A prosthetic foot needs its outer form: a right foot of size 27 that fills a shoe, looks like a foot when barefoot, and cushions each step of a 118 kg wearer. Inside it lies a stiff beam 44 mm wide. Measured from the point where the leg's axis meets the floor, the beam's tip is 144 mm ahead with its underside 7 mm up, and its heel is 55 mm behind with its underside 14 mm up; both ends are about 5 mm thick. An ankle block 48 mm wide, from 43 mm ahead to 39 mm behind, stands on the beam, leans back 4.5° with the leg and comes out at the top, about 68 mm up. The shell must go on after the beam and block are bolted together, stay on in swing, and come off for replacement. It gets wet. 1,500 a year.

The shell has to be soft under the heel, yet grip a beam that is already bolted up. Polyurethane foam moulded in one piece does both, and takes the toes and the nail of the big toe from the mould at no extra cost.

The hollow fits the beam closely at its ends, with 0.2 mm of play. That leaves 14 mm of foam under the heel, where each step lands, and 7 mm under the ball. The front of the hollow is a blunt end against the beam's tip. At the rear a square ledge reaches 5.5 mm over the beam's heel. Toe first, the foam stretches over the heel and snaps down, so no screw or glue is needed.

The opening is about 50 mm wide, which clears the 48 mm block. The roof of the toe room slopes at about 33°, 10° steeper than the beam's top. The gap grows from about 1 mm at the tip to 10 mm over the ball, and gives the beam room to tilt as the shell goes on.

CAD program (CadQuery, mm):

```python
"""Foot shell. The keel is the beam inside it, and the spur is the beam's thin heel. Toes point toward -x."""

import math
import cadquery as cq

LEAN = 4.5  # the foot is built for a shoe heel, so barefoot the leg leans back
FOOT = [(-195, -30, -24, 11, 15, 2.2, 2.2), (-193.5, -36, -18, 5, 19, 2.4, 2.4), (-188, -41, -14, 1, 20.5, 2.6, 2.6), (-174, -42, -13, -0.5, 22.5, 2.6, 2.8), (-162, -42, -6, -1, 24, 2.4, 3), (-150, -43, 30, -1.5, 25.5, 2.3, 3.2), (-138, -45, 44, -2, 28, 2.3, 3.2), (-122, -46, 45, -2, 32.5, 2.3, 3.2), (-102, -44, 44, -1.5, 46, 2.1, 3.2), (-80, -41, 42, 1, 62.5, 2.1, 3), (-60, -37, 40, 4, 77, 2.4, 2.8), (-35, -34, 37, 6, 96, 2.8, 2.5), (0, -33, 35, 5, 112, 3, 2.4), (28, -35, 35, 0, 112, 2.9, 2.5), (46, -34, 34, -2.5, 100, 2.6, 2.8), (58, -28, 28, -2, 76, 2.3, 2.6), (68, -21, 21, 0.5, 48, 2.1, 2.2), (76, -11, 11, 5, 32, 2, 2), (77, -1, 1, 12, 14, 2, 2)]
FOOT_WIDEST = 13  # height of the widest line
TOES = [(-190, -6, 18, 24), (-183, 9, 16, 24), (-174, 22, 15, 23), (-163, 33, 15, 21)]  # the four small ones: tip, middle, width, height
TOE_L = 62
NAIL_AT, NAIL_SIZE, NAIL_SLOPE = (-185, -27.5, 20), (17, 17), 10
FOOT_RIM_Z = 68  # along the leaning leg
OPENING_X, OPENING_W = (-54, 51), 51
HEEL_BED, TOE_BED, TOE_ROOM_SLOPE, ANKLE_ROOM_LEAN = 14, 7, 32, 30
HEEL_LEDGE, SHELL_PLAY = 5.5, 0.2  # the shell's ledge over the keel's spur, and its play round the keel
ARCH_ROOM = [(-62, 10), (-41, 12), (-12, 26.5), (-12, 40), (-62, 20)]  # under the keel's arch
KEEL_W = 44
KEEL_TIP = 5
KEEL_TOE = -144
KEEL_HEEL = (20, 55)


def sin(angle):
    return math.sin(math.radians(angle))


def cos(angle):
    return math.cos(math.radians(angle))


def tan(angle):
    return math.tan(math.radians(angle))


def smoothed(*rows):
    """Rows of sizes, with the corners between them rounded off."""
    for _ in range(5):
        rows = [rows[0], *(tuple(u + (v - u) * t for u, v in zip(a, b)) for a, b in zip(rows, rows[1:]) for t in (0.25, 0.75)), rows[-1]]
    return rows


def running_total(steps):
    """The sums of the steps so far, from 0."""
    run = [0]
    for step in steps:
        run.append(run[-1] + step)
    return run


def between(rows, marks, mark):
    """The row at mark, where each row has its own in marks."""
    k = min(max(sum(m <= mark for m in marks), 1), len(rows) - 1)
    t = (mark - marks[k - 1]) / (marks[k] - marks[k - 1])
    return [u + (v - u) * t for u, v in zip(rows[k - 1], rows[k])]


def foot_section(x, y0, y1, z0, z1, upper, lower):
    """The outline across the foot at x; both halves lean in from the widest line."""
    y, half, edges = (y0 + y1) / 2, (y1 - y0) / 2, []
    for high, power in ((z1 - FOOT_WIDEST, upper), (z0 - FOOT_WIDEST, lower)):
        lean = min(tan(2) * abs(high), 0.6 * half)
        turns = [k * 180 / 400 for k in range(401)]
        rise = [abs(sin(t)) ** (2 / power) if 0 < k < 400 else 0 for k, t in enumerate(turns)]
        fine = [(x, y + (half - lean * r) * math.copysign(abs(cos(t)) ** (2 / power), cos(t)), FOOT_WIDEST + high * r) for t, r in zip(turns, rise)]
        run = running_total(math.dist(a, b) for a, b in zip(fine, fine[1:]))
        points = [cq.Vector(*between(fine, run, run[-1] * k / 12)) for k in range(13)]
        ways = [cq.Vector(0, -lean, way * high).normalized() * (run[-1] / 12) for way in (1, -1)]
        edges.append(cq.Edge.makeSpline(points, tangents=ways, parameters=list(range(13)), scale=False))
    return cq.Wire.assembleEdges(edges)


def foot_body(rows, count):
    """A smooth solid along x through sections at even steps."""
    rows = smoothed(*rows)
    run = running_total(math.hypot(b[0] - a[0], max(abs(v - u) for u, v in zip(a[1:5], b[1:5]))) for a, b in zip(rows, rows[1:]))
    return cq.Solid.makeLoft([foot_section(*between(rows, run, run[-1] * k / count)) for k in range(count + 1)])


def toe(tip, middle, width, height):
    steps = [(0, 0.15, 0), (0.8, 0.65, 0), (6, 1, 0), (20, 1.04, 3), (40, 1.04, 6), (TOE_L, 0.55, 3)]  # way back, fullness, rise
    return foot_body([(tip + x, middle - f * width / 2, middle + f * width / 2, FOOT_WIDEST - min(f, 1) * (FOOT_WIDEST - 1.5), FOOT_WIDEST + f * (height - 4 - FOOT_WIDEST) + rise, 2.2, 2.4) for x, f, rise in steps], 20)


def rounded_rectangle(length, width, radius, at=(0, 0, 0)):
    return cq.Sketch().rect(length, width).vertices().fillet(radius).moved(cq.Location(cq.Vector(*at)))


def foot_outside():
    foot = cq.Workplane(obj=foot_body(FOOT, 56))
    for sizes in TOES:
        foot = foot.union(cq.Workplane(obj=toe(*sizes)))

    # between the ground and the leaning rim
    back, front = 100, -220
    rim = [(x, FOOT_RIM_Z / cos(LEAN) - x * tan(LEAN)) for x in (back, front)]
    foot = foot.intersect(cq.Workplane("XZ").polyline([(front, 0), (back, 0), *rim]).close().extrude(80, both=True))

    nail_plane = cq.Plane(origin=NAIL_AT, xDir=(cos(NAIL_SLOPE), 0, sin(NAIL_SLOPE)), normal=(-sin(NAIL_SLOPE), 0, cos(NAIL_SLOPE)))
    nail = cq.Workplane(nail_plane).placeSketch(rounded_rectangle(*NAIL_SIZE, 6)).extrude(6, taper=-30)
    return foot.cut(nail)


def ankle_room():
    """The part of the hollow under the opening. It leans forward, and a ledge lies over the keel's spur."""
    lean, top, spur, heel = tan(ANKLE_ROOM_LEAN), FOOT_RIM_Z + 6, HEEL_BED + KEEL_TIP + SHELL_PLAY, KEEL_HEEL[1] + SHELL_PLAY
    sections = []
    for z, rear in ((HEEL_BED, heel), (spur, heel), (spur + 0.8, heel - HEEL_LEDGE), (top + 6, OPENING_X[1] + 1)):
        front, width = OPENING_X[0] + (top - z) * lean, OPENING_W - (top - z) * 2 * tan(3)
        sections.append(rounded_rectangle(rear - front, width, width / 2 - 4, ((front + rear) / 2, 0, z)))
    return cq.Workplane("XY").placeSketch(*sections).loft(ruled=True)


def toe_room():
    """The part of the hollow that slopes down to the ball of the foot. Its blunt end lies on the keel's tip, so the shell can't slide off the spur."""
    sections = []
    for z, length, grow in ((TOE_BED, 86, 0), (TOE_BED + KEEL_TIP + 0.5, 105, 0.2), (100, 112, 2.3)):
        front = KEEL_TOE - SHELL_PLAY + max(z - TOE_BED - KEEL_TIP - 0.5, 0) / tan(TOE_ROOM_SLOPE) - 2 * max(grow - 0.2, 0)
        sections.append(rounded_rectangle(length, KEEL_W + 2 * (SHELL_PLAY + grow), 13 + grow, (front + length / 2, 0, z)))
    arch = cq.Workplane("XZ").polyline(ARCH_ROOM).close().extrude(KEEL_W / 2 + SHELL_PLAY + 0.1, both=True)
    return cq.Workplane("XY").placeSketch(*sections).loft(ruled=True).union(arch)


result = foot_outside().cut(ankle_room()).cut(toe_room())
```
